This plate is the inner side of a welded lever that lifts a mower's deck. Datum: its pivot. Angles run from straight ahead (0) up over the top (90) to the rear (180).

- Pivot: M10 screw.
- Actuator pin: 8 mm, at 58 mm and 80.5 degrees. An 18 mm boss surrounds it on the outer face.
- Cross tube joining both levers: 20 mm, at 110 mm and 80.5 degrees.
- Tie rod: 8 mm pin at 62 mm and 102.5 degrees, in a fork with an 8.3 mm slot. The fork's nose reaches 10 mm past the pin.
- Deck hanger: M8 screw from the inner side, at 160 mm and 190 degrees.
- Worst load: the hanger jams while this actuator and its twin, which acts through the cross tube, push with 1,500 N each.
- Swing 51 degrees, outdoors; 1,000 a year.

Five connections lie in one plane, so a flat plate can join them all. The fork's slot admits 8 mm, and 8 mm also gives the hanger's M8 screw a full diameter of thread. I therefore cut the crank from 8 mm S235, which welds to the cross tube.

The outline is three tapered arms from a common pivot. The long one runs from 36 mm wide at the pivot to 26 mm at the hanger.

With the hanger jammed, the two actuators' moment is 2 × 1,500 × 58 = 174 N m. Across the pivot hole the section modulus is about 1,690 mm³, so the stress is 103 MPa, under half of yield.

The tie-rod and actuator holes are 23 mm apart. That leaves 15 mm of plate between them and about 4 mm between the fork's nose and the boss.

The tube's hole is cut at 20.3 mm. The pivot, pin and threaded holes are finished after welding, so that they line up across the lever.

The model, in build123d:

```python
"""Front crank."""

import math
from build123d import *

CRANK_T = 8
LEVER_LEAN = 9.5
PUSH_R, TUBE_R, TIE_R, TIE_LEAN, LIFT_TUBE_D = 58, 110, 62, -12.5, 20
ARM_L = 160
ARM_DIP = 10
EYE_HOLE = 8.2
PIVOT_HOLE = 10.2


def polar(origin, length, degrees):
    return (origin[0] + length * math.cos(math.radians(degrees)), origin[1] + length * math.sin(math.radians(degrees)))


def heading(a, b):
    return math.degrees(math.atan2(b[1] - a[1], b[0] - a[0]))


def wrap(*circles):
    """Closed line round circles (centre, radius) that are listed anticlockwise."""
    normals = [heading(a, b) - math.degrees(math.acos((r - s) / math.dist(a, b))) for (a, r), (b, s) in zip(circles, circles[1:] + circles[:1])]
    edges = []
    for k, (centre, r) in enumerate(circles):
        (ahead, s), sweep_by = circles[(k + 1) % len(circles)], (normals[k] - normals[k - 1]) % 360
        edges.append(Edge.make_three_point_arc(*(polar(centre, r, normals[k - 1] + sweep_by * f) for f in (0, 0.5, 1))))
        edges.append(Edge.make_line(polar(centre, r, normals[k]), polar(ahead, s, normals[k])))
    return Wire(edges)


def lobes(*circles):
    return Face(wrap(*circles))


PUSH_HOLE, TUBE_HOLE = polar((0, 0), PUSH_R, 90 - LEVER_LEAN), polar((0, 0), TUBE_R, 90 - LEVER_LEAN)
TIE_HOLE, ARM_HOLE = polar((0, 0), TIE_R, 90 - TIE_LEAN), polar((0, 0), ARM_L, 180 + ARM_DIP)


def lever_holes():
    with BuildSketch(mode=Mode.PRIVATE) as holes:
        with Locations(PUSH_HOLE):
            Circle(EYE_HOLE / 2)
        with Locations(TUBE_HOLE):
            Circle(LIFT_TUBE_D / 2 + 0.15)
    return holes.sketch


def crank_outline():
    with BuildSketch(mode=Mode.PRIVATE) as crank:
        add(lobes(((0, 0), 18), (ARM_HOLE, 13)))
        add(lobes(((0, 0), 17), (TIE_HOLE, 11)))
    return crank.sketch


def crank_holes(pivot):
    with BuildSketch(mode=Mode.PRIVATE) as holes:
        Circle(pivot / 2)
        with Locations(TIE_HOLE):
            Circle(EYE_HOLE / 2)
        with Locations(ARM_HOLE):
            Circle(4)  # M8
    return holes.sketch


with BuildPart() as crank:
    with BuildSketch(Plane.YZ):
        add(crank_outline())
        add(lobes(((0, 0), 18), (TUBE_HOLE, 16)))
        add(crank_holes(PIVOT_HOLE) + lever_holes(), mode=Mode.SUBTRACT)
    extrude(amount=CRANK_T / 2, both=True)

result = crank.part
```
